Please draw a nut for the rear of a small gimbal joint, 600 a year.

The shaft is hollow steel. Its M10 x 0.5 thread runs from 27.9 to 31 mm behind the output face. The nut bears on a bearing's inner ring at 27.7 mm from that face; the ring is 11.5 mm outside, and nothing may touch the shield beyond it. It clamps two inner rings and a motor rotor.

It also carries an encoder's ring magnet, 14 x 11.45 x 1.5 mm, glued on round it at its rear end. A sensor board sits 0.8 mm behind the nut and reads the magnet, so the field must not be drawn away. The nut is tightened from behind, where the joint's walls leave no room for a spanner on its side.

A steel nut would draw off part of the magnet's field, so I use brass, which is not magnetic and turns cleanly with a fine thread.

The magnet's bore and the bearing's inner ring both ask for an outside of 11.4 mm. That leaves a wall of only 0.7 mm over the thread, too thin for flats or side holes. The nut is driven from the rear face instead, through a slot 1.5 mm wide and 1 mm deep across both sides.

At 3.5 mm high it covers the whole of the shaft's thread, about six turns, enough to hold the light clamping force of a small bearing pair. The magnet sits flush with the rear face, as near to the sensor as it can get. A small chamfer there helps it on and leaves room for a little adhesive.

The model, in CadQuery:

```python
"""Shaft nut. z = 0 is the face that bears on the inner ring, 27.7 mm behind the output face; +z points to the rear."""

import cadquery as cq

SHAFT_COLLAR_D = 11.4
BEARING_BORE = 10
NUT_H = 3.5
NUT_SLOT = (1.5, 1)

nut = (
    cq.Workplane("XY")
    .circle(SHAFT_COLLAR_D / 2)
    .extrude(NUT_H)
    .faces(">Z")
    .edges()
    .chamfer(0.2)
    .faces(">Z")
    .workplane()
    .hole(BEARING_BORE)
)

slot_width, slot_depth = NUT_SLOT
slot = (
    cq.Workplane("XY", origin=(0, 0, NUT_H))
    .rect(SHAFT_COLLAR_D + 2, slot_width)
    .extrude(-slot_depth)
)
nut = nut.cut(slot)

result = nut
```
